Lid for a motor's connector box, removed when the leads are wired.

- Joint: a plane sloping down at 43°, 49 mm wide and 63 mm long. Datum: its upper edge, on the centreline.
- Box side: walls 3.5 mm thick; two M3 threads 7 mm deep, 29 mm down the slope, at ±19.7 mm; flat gasket squeezed to 0.4 mm.
- Leads arch out through the joint: keep 9 mm free above it, from 15 to 40 mm down the slope and 25 mm wide.
- The box's top is level, 1.5 mm above the joint's upper edge; the lid shouldn't rise past it.
- Coolant and dust, IP65. No load but the gasket's squeeze.
- 2,500 a year.

The leads need height only in the middle, so the lid is a low plate with a hump. The plate is 62 × 49 mm and 10 mm high. The 35 mm wide hump stands about 24 mm off the joint. Its roof is level with the box's top and its back drops upright, which clears the leads well.

This shape with thin walls suits pressure die casting, in A380. Plate and hump are both cored from the joint side to 3 mm walls, with 3° of draft in the core, so the die needs no slide. The joint is then milled flat for the gasket.

The two screws stand in bosses of about 9.6 mm that reach in from the side walls, inside the 49 mm width. Their heads sit 6.5 mm above the joint in 6 mm sinks, so an M3 × 12 screw enters the box by 5 mm.

CAD program (build123d, mm):

```python
"""Box lid, drawn with its joint flat on z = 0.

x runs down the slope from the joint's upper edge, z away from the box. The squeezed gasket holds z = 0 off the box's joint by 0.4 mm.
"""

from functools import cache
from math import cos, radians, sin, tan
from build123d import *

CUT, COMMON = Mode.SUBTRACT, Mode.INTERSECT
CLEARANCE = {2.5: 2.9, 3: 3.4, 4: 4.5, 5: 5.5, 6: 6.6}
CAST_DRAFT = 2
DIE_DRAFT, DIE_STOCK = 1.5, 0.5  # pressure die castings
GASKET_GAP = 0.4
BOX_W = 49
BOX_H = 49.5
SLANT_X, SLANT_Z, SLANT, SLANT_L = -22.5, 48, 43, 63
BOX_WALL = 3.5
LID_T, HUMP_W, HUMP_TOP_END, HUMP_BACK, HUMP_BEVEL, HUMP_R = 10, 35, 12, 19, 6.5, 1.5
LID_SCREW_AT = 29
LID_SCREW_Y = 19.7
LID_SINK_D = 6
LID_SEAT = 6.5
LID_WALL = 3


def lean(height, angle=CAST_DRAFT):
    return height * tan(radians(angle))


def corner_arc(before, corner, after):
    """Start, middle and end of the radius at a corner (u, v, radius)."""
    p = Vector(*corner[:2])
    a, b = (Vector(*before[:2]) - p).normalized(), (Vector(*after[:2]) - p).normalized()
    angle, radius = radians(a.get_angle(b)) / 2, corner[2]
    return p + a * radius / tan(angle), p + (a + b).normalized() * radius * (1 / sin(angle) - 1), p + b * radius / tan(angle)


def outline(points, plane=Plane.XY):
    """A face through (u, v) or (u, v, corner radius)."""
    turns = [corner_arc(points[k - 1], p, points[(k + 1) % len(points)]) if len(p) == 3 else (Vector(*p),) for k, p in enumerate(points)]
    edges = []
    for turn, following in zip(turns, turns[1:] + turns[:1]):
        if len(turn) == 3:
            edges.append(Edge.make_three_point_arc(*turn))
        if (turn[-1] - following[0]).length > 1e-6:
            edges.append(Edge.make_line(turn[-1], following[0]))
    face = Face(Wire(edges))
    return plane * (face if face.normal_at().Z > 0 else -face)


def span(start, end, width, radius):
    """A rounded rectangle from x = start to x = end."""
    return [(start, -width / 2, radius), (end, -width / 2, radius), (end, width / 2, radius), (start, width / 2, radius)]


def half(points):
    """A face in the side view, from (x, z) points."""
    return outline(points, Plane.XZ)


SLANT_PLANE = Plane(origin=(SLANT_X, 0, SLANT_Z), x_dir=(cos(radians(SLANT)), 0, -sin(radians(SLANT))), z_dir=(sin(radians(SLANT)), 0, cos(radians(SLANT))))
LID_PLANE = SLANT_PLANE.offset(GASKET_GAP)
LID_HOLES = [(LID_SCREW_AT, side * LID_SCREW_Y) for side in (1, -1)]
ROOM_W = BOX_W - 2 * BOX_WALL
LID_BOSS_D = 9.6


def lugged(start, end, lug, lug_length, inset=0):
    """The room between the side walls, with a lug on each for a lid screw."""
    wall, tip, a, b = ROOM_W / 2 - inset, LID_SCREW_Y - LID_BOSS_D / 2 - inset, lug - lug_length / 2 - inset, lug + lug_length / 2 + inset
    side = [(start + inset, wall, 2.5), (a, wall, 1.5), (a, tip, 3), (b, tip, 3), (b, wall, 1.5), (end - inset, wall, 2.5)]
    return side + [(x, -y, r) for x, y, r in reversed(side)]


def on_lid(x, z):
    """A point of the box's side view, along and above the lid's joint."""
    p = LID_PLANE.to_local_coords(Vector(x, 0, z))
    return p.X, p.Z


def lid_side(inset, hump):
    """The side view of the lid's plate, or of its hump, drawn in by inset."""
    top, low = BOX_H - inset, -DIE_STOCK
    start = on_lid(SLANT_X, top)
    rise = tan(radians(SLANT))
    along = lambda n: start[0] + (n - start[1]) / rise
    if not hump:
        return [(along(low), low), (SLANT_L + 5, low), (SLANT_L + 5, LID_T - inset), (along(LID_T - inset), LID_T - inset)]
    back = HUMP_BACK - inset
    return [(along(low), low), (on_lid(back, 14)[0], low), on_lid(back, 14), (*on_lid(back, BOX_H - HUMP_BEVEL - 0.4 * inset), 2), (*on_lid(HUMP_TOP_END - 0.4 * inset, top), 2)]


LID_L, LID_LAND, HUMP_DRAFT = SLANT_L - 1, 5, 3


def lid_opening(inset=0):
    return lugged(LID_LAND + 1, LID_L - LID_LAND, LID_SCREW_AT, LID_BOSS_D, inset)


def lid_body(side, plan, draft):
    """A side view, cut to a plan that draws in as it rises."""
    with BuildPart() as body:
        extrude(half(side), BOX_W, both=True)
        loft([outline(plan(lean(z, draft)), Plane.XY.offset(z)) for z in (-DIE_STOCK - 1, 3 * LID_T)], mode=COMMON)
    return body.part


@cache
def lid_room():
    with BuildPart() as room:
        add(lid_body(lid_side(LID_WALL, False), lid_opening, HUMP_DRAFT))
        add(lid_body(lid_side(LID_WALL, True), lambda d: span(LID_LAND + 2 + d, LID_L - LID_LAND - 1 - d, HUMP_W - 2 * (LID_WALL + d), 2), HUMP_DRAFT))
    return room.part


@cache
def cast_box_lid():
    """A plate with a hump for the leads, both cored from the joint."""
    with BuildPart() as hump:
        add(lid_body(lid_side(0, True), lambda d: span(-5, LID_L + 5, HUMP_W - 2 * d, 2), HUMP_DRAFT))
        fillet([e for e in hump.edges() if abs(e.center().Y) > 1 and e.center().Z > LID_T / 2], HUMP_R)
        split(bisect_by=Plane.YZ.offset(3))
    with BuildPart() as casting:
        add(lid_body(lid_side(0, False), lambda d: span(d, LID_L - d, BOX_W - 2 * d, 2), DIE_DRAFT))
        add(hump.part)
        add(lid_room(), mode=CUT)
    return casting.part


with BuildPart() as lid:
    add(cast_box_lid())
    split(bisect_by=Plane.XY)
    with Locations(*[(x, y, LID_T + 10) for x, y in LID_HOLES]):
        CounterBoreHole(CLEARANCE[3] / 2, LID_SINK_D / 2, LID_T + 10 - LID_SEAT)

result = lid.part
```
